We need the base of a benchtop wafer polisher, 120 a year and at most 30 kg each, to stand on four M10 feet and carry 55 kg of spindle, motor, electrics and housing. From the spindle's axis, front at −y and heights from the top face, it takes the spindle cartridge's 76 mm spigot and four M8 screws on a 106 mm circle; a motor plate held by four M8 screws at 140 × 76 mm round (0, 292), sliding 12 mm forward and 18 back with a 50 mm pulley that hangs through; a 285 mm spindle pulley and belt turning 12 to 31 mm below, where within 75 mm of the axis the pulley's web lies 17 mm below and its 48 mm hub rises into the spigot; and a housing, 444 × 700 mm, its front at y = −289 and its rear left corner cut back to x = −150 and y = 336 for the drain, tapped M6 at (±199, −212), (±199, 60), (−199, 250) and (199, 335), with 6 mm dowels at (−199, −80) and (199, 230). It also takes a belt cover on six M4 screws from below, an M8 × 1 speed sensor at (88, 0), the motor's tension block on M6 screws at (−57, 386) and (−31, 386), an M5 earth stud at (110, 385), a 6 mm leak tube at (−175, 0), and twenty M4 threads for electrics, drip hoods and cable ties. The belt pulls with 300 N, cooling air enters from below, and leaked water must run out underneath.

The base holds spindle and motor apart against 300 N of belt pull. I sand-cast it in grey iron, which puts weight low down: the 8 mm top alone is 0.29 m² × 8 mm × 7.2 kg/dm³ = 17 kg. Every pocket opens downward with 2° draft, so the mould needs no cores.

Ribs 7 mm wide at their lower edge stiffen the top, and a wall of the same width runs round the belt's well, from spindle to motor. The well's end radii of 150 and 48 mm leave about 7 mm round the spindle pulley, and 4 mm behind the motor pulley at full take-up. A 54 mm wide slot lets that pulley through and along its 30 mm of travel.

Under the spindle's flange the top is 14 mm thick, and its face, bore and holes are milled in one set-up. Thirty 10 mm holes at the front admit air; four more let leaks out.

The model, in FreeCAD:

```python
"""Base. The spindle's axis is x = y = 0; heights are over the bench, with the top face at z = 94."""

import math
import FreeCAD as App
import Part
from FreeCAD import Vector

HALF_WIDTH = 222
FRONT, REAR = -289, 411
BASE_TOP = 94
NOTCH_X, NOTCH_Y = -150, 336  # the rear left corner is cut back for the drain
WALL = 8
CORNER_R = 19
NOTCH_R = 8
HEM_R = 2
LUGS = [(-199, -212), (199, -212), (-199, 60), (199, 60), (-199, 250), (199, 335)]
DOWELS = [(-199, -80), (199, 230)]
DOWEL_SEAT = (5.99, 7)
PUNCH_HOLE = 4  # each pin stands on a step, and is driven out through this
BASE_LOW, BASE_INSET, BASE_DRAFT = 58, 4.5, 5
BASE_UNDER = BASE_TOP - WALL
RIB, RIB_LOW, RIB_DRAFT, RIB_FILLET = 7, 60, 2, 3
CROSS_RIBS = (-190, -40, 80, 195)
WELL_R, WELL_END_R = 150, 48  # the belt runs in this well
COVER_SCREWS, COVER_TAPPED = [(0, -158), (-153, -40), (153, -40), (-97, 195), (97, 195), (0, 349)], 10
SPOT_FACE = (11, 2)  # under the housing's screws
PAD_D, PAD_LOW = 132, 80  # thickening under the spindle
AIR_HOLE, AIR_PITCH, AIR_GRID, AIR_Y = 10, 22, (10, 3), -236
LEAK_HOLES = [(190, 10), (-175, -70), (-170, 150), (-150, 250)]  # water from a failed joint leaves here, under all that is live
FEET = [(-186, -242), (186, -242), (-186, 290), (186, 370)]
FOOT_THREAD = 10
FOOT_BOSS = 26
FOOT_TAPPED = 24
QUILL_SPIGOT = 76
QUILL_BOLT_R = 53
WEEP_AT = (-175, 0)
WEEP_HOLE = 6.5
WEB_HOLE_R = 88
SENSOR_AT = (WEB_HOLE_R, 0)
MOTOR_SLOTS = (140, 76, 2, 2)
MOTOR_SLACKEN, MOTOR_TAKE_UP = 12, 18  # the motor slides forward to free the belt, and back to tension it
MOTOR_BOSS, MOTOR_TAPPED, PULLEY_HOLE = 18, 15, 54
TENSION_AT = (-44, 386)
TENSION_SCREWS = (26, 0, 2, 1)
CHASSIS_AT = (0, -185)
CHASSIS_SCREWS = (320, 144, 2, 2)
DRIVE_AT = (140, 280)
DRIVE_PLATE_SCREWS = (76, 136, 2, 2)
HOOD_Y = -99
HOOD_FOOT = 16
HOOD_SCREW_IN = 20
SUPPLY_HOOD = (-162, -62), 42, [(-162, 0), (-162, -117), (-62, -117), (-62, 0)]  # the wall's two ends, its height, and the roof's corners
CONTACTOR_HOOD = (-18, 56), 87, [(-38, 0), (-38, -13), (-72, -13), (-72, -119), (60, -119), (160, -30), (160, 0)]
EARTH_AT = (110, 385)
BASE_TIES = [(-82, -20, 90), (-60, 70, 50), (88, 245, -90), (88, 315, 90), (175, 45, 90), (175, 130, 90), (25, 140, 40), (162, -28, 78)]  # x, y, heading
CLEAR = {3: 3.4, 4: 4.5, 5: 5.5, 6: 6.6, 8: 9}
PITCH = {3: 0.5, 4: 0.7, 5: 0.8, 6: 1, 8: 1.25, 10: 1.5}
CORE = {3: 2.5, 4: 3.3, 5: 4.2, 6: 5, 8: 6.8, 10: 8.5}
BELT_C = 292  # distance between the pulleys' axes
SENSOR_D = 8  # thread
MOTOR_Y = BELT_C


def grid(at, dx, dy, nx, ny):
    return [(at[0] + (i - (nx - 1) / 2) * dx, at[1] + (j - (ny - 1) / 2) * dy) for i in range(nx) for j in range(ny)]


def hood_screws(left, right):
    return [(x, HOOD_Y + HOOD_FOOT / 2) for x in (left + HOOD_SCREW_IN, right - HOOD_SCREW_IN)]


PILLARS = grid(CHASSIS_AT, *CHASSIS_SCREWS) + grid(DRIVE_AT, *DRIVE_PLATE_SCREWS)
MOTOR_SCREWS = grid((0, MOTOR_Y), *MOTOR_SLOTS)
BLOCK_SCREWS = grid(TENSION_AT, *TENSION_SCREWS)
HOOD_SCREWS = [screw for ends, *_ in (SUPPLY_HOOD, CONTACTOR_HOOD) for screw in hood_screws(*ends)]
AIR_HOLES = grid((0, AIR_Y), AIR_PITCH, AIR_PITCH, *AIR_GRID)


def section(*points):
    """Half section of a round piece: (radius, height)."""
    corners = [Vector(r, 0, z) for r, z in points]
    return Part.Face(Part.makePolygon(corners + corners[:1]))


def disc(x, y, r):
    return Part.Face(Part.Wire(Part.makeCircle(r, Vector(x, y, 0))))


def lozenge(r0, r1, length, turn=0):
    """Two round ends, the first at the origin, joined by their tangents."""
    s = (r0 - r1) / length
    c = math.sqrt(1 - s * s)
    rotation = App.Rotation(Vector(0, 0, 1), turn)
    a, b, d, e, f, g = [rotation.multVec(Vector(x, y, 0)) for x, y in (
        (r0 * s, r0 * c), (-r0, 0), (r0 * s, -r0 * c),
        (length + r1 * s, -r1 * c), (length + r1, 0), (length + r1 * s, r1 * c),
    )]
    return Part.Face(Part.Wire([
        Part.Arc(a, b, d).toShape(),
        Part.LineSegment(d, e).toShape(),
        Part.Arc(e, f, g).toShape(),
        Part.LineSegment(g, a).toShape(),
    ]))


def plan(inset, radius):
    """The machine's outline from above, drawn in by inset."""
    x, front, rear, notch_x, notch_y = HALF_WIDTH - inset, FRONT + inset, REAR - inset, NOTCH_X + inset, NOTCH_Y - inset
    corners = [Vector(*p) for p in ((-x, front), (x, front), (x, rear), (notch_x, rear), (notch_x, notch_y), (-x, notch_y))]
    radii = [radius, radius, radius, radius, NOTCH_R + inset, radius]
    rounds = []
    for i, (corner, r) in enumerate(zip(corners, radii)):
        back = (corners[i - 1] - corner).normalize()
        ahead = (corners[(i + 1) % len(corners)] - corner).normalize()
        middle = corner + (back + ahead) * (r * (1 - math.sqrt(0.5)))
        rounds.append((corner + back * r, middle, corner + ahead * r))
    edges = []
    for i, points in enumerate(rounds):
        edges.append(Part.Arc(*points).toShape())
        edges.append(Part.LineSegment(points[2], rounds[(i + 1) % len(rounds)][0]).toShape())
    return Part.Face(Part.Wire(edges))


def drafted(outline, height, draft, rounding=0):
    """An outline drawn out along z, its walls leaning in, its far edges rounded."""
    far = outline.makeOffset2D(-abs(height) * math.tan(math.radians(draft))).Wires[0]
    far.translate(Vector(0, 0, height))
    solid = Part.makeLoft([outline.OuterWire, far], True, True)
    if rounding:
        rim = [e for e in solid.Edges if all(abs(v.Z - height) < 1e-3 for v in e.Vertexes)]
        solid = solid.makeFillet(rounding, rim)
    return solid


def tapped(d, depth):
    """A blind tapped hole, down from z = 0, drilled three pitches deeper."""
    floor = -depth - 3 * PITCH[d]
    half = section((0, 0), (d / 2, 0), (d / 2, -depth), (CORE[d] / 2, -depth), (CORE[d] / 2, floor), (0, floor - 0.3 * CORE[d]))
    return half.revolve(Vector(0, 0, 0), Vector(0, 0, 1), 360)


def drilled(d, top, depth, places):
    """Plain holes, down from top."""
    return [Part.makeCylinder(d / 2, depth, Vector(x, y, top - depth)) for x, y in places]


def base_casting():
    casting = drafted(plan(BASE_INSET, CORNER_R + 2), BASE_LOW - BASE_TOP, BASE_DRAFT, HEM_R)
    casting.translate(Vector(0, 0, BASE_TOP))
    recess = drafted(plan(BASE_INSET + WALL, CORNER_R - WALL), RIB_LOW - BASE_LOW, BASE_DRAFT)
    recess.translate(Vector(0, 0, BASE_LOW))

    # between rim, ribs, bosses and the belt's well
    standing = [Part.makePlane(2 * HALF_WIDTH, RIB, Vector(-HALF_WIDTH, y - RIB / 2, 0)) for y in CROSS_RIBS]
    standing.append(Part.makePlane(MOTOR_SLOTS[0], RIB, Vector(-MOTOR_SLOTS[0] / 2, MOTOR_Y + MOTOR_SLOTS[1] / 2 - RIB / 2, 0)))
    standing.append(lozenge(WELL_R + RIB, WELL_END_R + RIB, MOTOR_Y, 90))
    standing += [disc(x, y, RIB) for x, y in COVER_SCREWS]
    for x, y in FEET:
        boss = lozenge(FOOT_BOSS / 2, FOOT_BOSS / 2, FOOT_BOSS, 0 if x > 0 else 180)
        standing.append(boss.translated(Vector(x, y, 0)))
    motor_bosses = [disc(x, y, MOTOR_BOSS / 2) for x, y in MOTOR_SCREWS]
    around = plan(BASE_INSET + WALL + 1.5, CORNER_R - WALL).cut(standing + motor_bosses).removeSplitter()
    well = lozenge(WELL_R, WELL_END_R, MOTOR_Y, 90).cut(motor_bosses).removeSplitter()

    pockets = []
    for outline in around.Faces + well.Faces:
        rounded = Part.Face(outline.OuterWire).makeOffset2D(-5).makeOffset2D(5).Faces[0]
        pocket = drafted(rounded, BASE_UNDER - RIB_LOW, RIB_DRAFT, RIB_FILLET)
        pocket.translate(Vector(0, 0, RIB_LOW))
        pockets.append(pocket)
    casting = casting.cut([recess] + pockets)
    pad = Part.makeCone(PAD_D / 2, PAD_D / 2 + 8, BASE_UNDER - PAD_LOW, Vector(0, 0, PAD_LOW))
    return casting.fuse(pad).removeSplitter()


def pulley_slot():
    """The motor's pulley passes through the base here, and slides to tension the belt."""
    slot = lozenge(PULLEY_HOLE / 2, PULLEY_HOLE / 2, MOTOR_SLACKEN + MOTOR_TAKE_UP, 90)
    return slot.translated(Vector(0, MOTOR_Y - MOTOR_SLACKEN, 0))


base = base_casting()

quill_bolts = [(QUILL_BOLT_R * math.cos(math.radians(a)), QUILL_BOLT_R * math.sin(math.radians(a))) for a in (45, 135, 225, 315)]
cuts = drilled(QUILL_SPIGOT, BASE_TOP, BASE_TOP - PAD_LOW, [(0, 0)])
cuts.append(Part.makeCone(QUILL_SPIGOT / 2, QUILL_SPIGOT / 2 + 1, 1, Vector(0, 0, BASE_TOP - 1)))
cuts += drilled(8, BASE_TOP, BASE_TOP - PAD_LOW, quill_bolts)
cuts += [tapped(8, MOTOR_TAPPED).translated(Vector(x, y, BASE_TOP)) for x, y in MOTOR_SCREWS]
cuts += drilled(DOWEL_SEAT[0], BASE_TOP, DOWEL_SEAT[1], DOWELS)
cuts.append(pulley_slot().translated(Vector(0, 0, BASE_TOP)).extrude(Vector(0, 0, -WALL - 1)))
base = base.cut(cuts)

holes = drilled(AIR_HOLE, BASE_TOP, WALL, AIR_HOLES + LEAK_HOLES)
holes += drilled(WEEP_HOLE, BASE_TOP, WALL, [WEEP_AT])
holes += drilled(CLEAR[6], BASE_TOP, WALL, LUGS)
holes += drilled(PUNCH_HOLE, BASE_TOP, WALL, DOWELS)
holes += drilled(SENSOR_D, BASE_TOP, WALL, [SENSOR_AT])  # tapped M8 x 1
holes += drilled(4, BASE_TOP, WALL, PILLARS + HOOD_SCREWS + [tie[:2] for tie in BASE_TIES])  # tapped M4
holes += drilled(5, BASE_TOP, WALL, [EARTH_AT])  # tapped M5
holes += drilled(6, BASE_TOP, WALL, BLOCK_SCREWS)  # tapped M6
base = base.cut(holes)

under = drilled(SPOT_FACE[0], BASE_UNDER + SPOT_FACE[1], WALL, LUGS)
for d, depth, places in ((FOOT_THREAD, FOOT_TAPPED, FEET), (4, COVER_TAPPED, COVER_SCREWS)):
    hole = tapped(d, depth).rotated(Vector(0, 0, 0), Vector(1, 0, 0), 180)
    under += [hole.translated(Vector(x, y, RIB_LOW)) for x, y in places]
base = base.cut(under)

result = base.removeSplitter()
Part.show(result)
```
